- Job: the stiff top of a salad spinner's folding basket. It lets water out sideways and takes the drive.
- Datum: spin axis; depths run down from the rim's top edge.
- Below: a soft elastomer band is moulded onto it. Their outer faces meet at 118 mm radius, 28 mm down; the joint may reach 4 mm further.
- Drive: eight evenly spaced fins, up to 2 mm thick, come down from above at any angle. Their outer edge is at 121.2 mm radius and reaches 7.5 mm down; further in they reach 11 mm. Where they meet the rim, their lower edges are bevelled to 0.3 mm points. They also centre the rim.
- Room: a lid ring at 127.5 mm radius over the top 2 mm; the bowl's wall at 125.7 mm radius 32 mm down, widening upward.
- Loads: 0.69 N·m from the fins, 660 rpm, wet leaves, and about 115 N pushed down by hand to fold the band.
- 100,000 a year, one per spinner.

The fins arrive at any angle, so the rim must accept them without being aimed. It has 80 slots, ten for each fin, so all eight drop in together. Each slot is 4.4 mm wide for a 2 mm fin. The ribs between them narrow to 0.3 mm points over their top 4.5 mm, so a fin slides off to one side.

The drive is light: 0.69 N·m at 0.12 m is 6 N, which even one rib can take. A closed ring, 1.9 mm thick and 5.5 mm high, ties the ribs together outside. At 124 mm radius it clears the lid's ring by 3.5 mm.

PP suits wet food and bonds to a matching elastomer. The 2.2 mm wall is halved over its lowest 4 mm for the band to lap round. The rim is moulded without slides: the core's teeth pass inside the ring and shut on the sloping wall to form the slots. Only one edge of each slot sweeps, so the core still draws. Four gates help to keep it round.

The part in CadQuery (millimetres):

```python
"""Basket rim, upright on the spin axis. Heights run up from the table under the spinner, so the rim's top edge is at 128."""

import cadquery as cq
from math import pi

VESSEL_WALL = 2.2
RING_R, RING_IN, RING_Z, BASKET_TOP = 124, 122, 122.5, 128
BASKET_WALL = [(118, 100), (119.9, 109, 40), (RING_IN, RING_Z)]
SLOTS, SLOT_W, SLOT_Z, SLOT_SWEEP = 80, 4.4, 107, 6
RIB_R, RIB_AT, RIB_H = 2.3, 121.4, 11
POINT_H, POINT_LAND = 4.5, 0.3  # ribs and fins end in points that slip past each other
LAP = 4


def outline(*corners):
    points = [corner[:2] for corner in corners]
    face = cq.Sketch().polygon([*points, points[0]])
    for x, y, *blend in corners:
        if blend:
            face = face.vertices(cq.NearestToPointSelector((x, y, 0))).fillet(blend[0]).reset()
    return face


def turned(*corners):
    return cq.Workplane("XZ").placeSketch(outline(*corners)).revolve(360, (0, 0, 0), (0, 1, 0))


def filled(line, top):
    """All that lies within and above a line that runs outward and upward."""
    return turned((0, line[0][1]), *line, (0, top))


def inset(line, t):
    """The other face of a wall t thick, to the left of the line, between the same end heights."""
    ways = [(cq.Vector(*b[:2]) - cq.Vector(*a[:2])).normalized() for a, b in zip(line, line[1:])]
    moved = []
    for corner, a, b in zip(line, [ways[0], *ways], [*ways, ways[-1]]):
        step = cq.Vector(-a.y - b.y, a.x + b.x) * (t / (1 + a.dot(b)))
        if a is b and a.y:
            step = cq.Vector(-t / a.y, 0)
        blend = [r - t if a.cross(b).z > 0 else r + t for r in corner[2:]]
        moved.append((corner[0] + step.x, corner[1] + step.y, *blend))
    return moved


def at_height(a, b, z):
    return a[0] + (b[0] - a[0]) * (z - a[1]) / (b[1] - a[1]), z


def lapped(line):
    """The foot of a rim's wall, halved for the band to lap over: corners from the inside round to the outside."""
    z = line[0][1]
    middle, inside = inset(line, VESSEL_WALL / 2), inset(line, VESSEL_WALL)
    return [at_height(*inside[:2], z - LAP), at_height(*middle[:2], z - LAP), middle[0], line[0]]


inside_foot, *foot = lapped(BASKET_WALL)
inside = inset(BASKET_WALL, VESSEL_WALL)[1:]
mouth, throat = pi * (RIB_AT - RIB_R) / SLOTS - POINT_LAND / 2, BASKET_TOP - POINT_H

rib = cq.Solid.makeCone(RIB_R, RIB_R - 0.2, RIB_H)
ribs = (
    cq.Workplane("XY", origin=(0, 0, BASKET_TOP - RIB_H))
    .polarArray(RIB_AT, 180 / SLOTS, 360, SLOTS)
    .eachpoint(lambda loc: rib.moved(loc), True)
)
room = filled([inside_foot, inside[0], at_height(*inside, BASKET_TOP)], BASKET_TOP).cut(ribs)

# only one edge sweeps, so that the core draws out
slot = (
    cq.Workplane("YZ", origin=(RING_IN - 8, 0, 0))
    .placeSketch(
        outline((-mouth, BASKET_TOP), (-SLOT_W / 2, throat), (-SLOT_W / 2 + 0.2, SLOT_Z + SLOT_SWEEP, 15), (-0.2, SLOT_Z, 0.9),
                (SLOT_W / 2 - 0.3, SLOT_Z, 0.8), (SLOT_W / 2, throat), (mouth, BASKET_TOP))
    )
    .extrude(10)
    .val()
)
slots = cq.Workplane("XY").polarArray(0, 0, 360, SLOTS).eachpoint(lambda loc: slot.moved(loc), True)

rim = (
    filled([*foot, *BASKET_WALL[1:], (RING_IN + 0.8, BASKET_TOP)], BASKET_TOP)
    .cut(room)
    .cut(slots)
    .union(turned((RING_IN, RING_Z), (RING_R - 0.1, RING_Z), (RING_R, BASKET_TOP), (RING_IN + 0.1, BASKET_TOP)))
)

result = rim
```
